Four legs hold a cargo drone off the ground, each leaning outward by 19.5° from the vertical. A leg's upper end sits 48 mm deep in an 18.15 mm socket. Its lower end sits 30 mm deep in an 18.1 mm joint, and the two seats are 565.5 mm apart. A brace joint with an 18.1 mm bore grips the leg part-way, with an M4 bolt through it 298.6 mm from the upper seat, square to the plane in which the leg leans. In a hard landing 1,190 N pushes straight up at the foot, 92 mm outboard of that bolt, and the leg must spring back. It works outdoors; 240 are needed a year.

The worst place is at the brace, where the landing makes 1,190 N × 92 mm = 110 N·m. The joints fix the outside at 18 mm, which leaves me the wall and the alloy.

With a 1.5 mm wall the section modulus is 296 mm³ and the stress 371 MPa, plus 14 from compression. 7075-T6 yields at 503 MPa and springs back. 6061 yields at 276 and would stay bent. A 1 mm wall has only 215 mm³ and would reach 512 MPa in bending alone.

The brace bolt needs a hole just there. As it runs square to the plane of the lean, its 4.2 mm hole goes through the tube's sides, where bending stress is close to zero.

The rest is drawn tube, sawn square to 565.5 mm and drilled once. The joints clamp round it, so the ends need no threads or flats. Bare 7075 pits outdoors, so the tube is anodised once it is drilled.

CAD program (FreeCAD, mm):

```python
"""Leg tube."""

import math

import FreeCAD as App
import Part
from FreeCAD import Vector

BELLY_Z = 570
SPLAY = 19.5
LEG_D = 18
LEG_WALL = 1.5
FOOT_D = 40
SKID_Z, BRACE_Z = FOOT_D / 2, 281
SOCKET_FLOOR = 8
LEG_FOOT = 10
TIE_HOLE = 4.2
X = Vector(1, 0, 0)
Y = Vector(0, 1, 0)


def cos(degrees):
    return math.cos(math.radians(degrees))


def rod(at, way, d, length):
    return Part.makeCylinder(d / 2, length, Vector(*at), way)


LEG_L = round((BELLY_Z - SKID_Z) / cos(SPLAY) - SOCKET_FLOOR - LEG_FOOT, 1)
LEG_TIE = round((BELLY_Z - BRACE_Z) / cos(SPLAY) - SOCKET_FLOOR, 1)


def tube(d, wall, length):
    piece = rod((0, 0, 0), X, d, length)
    return piece.cut(rod((0, 0, 0), X, d - 2 * wall, length))


leg = tube(LEG_D, LEG_WALL, LEG_L)
leg = leg.cut(rod((LEG_TIE, -LEG_D, 0), Y, TIE_HOLE, 2 * LEG_D))

result = leg
Part.show(result)
```
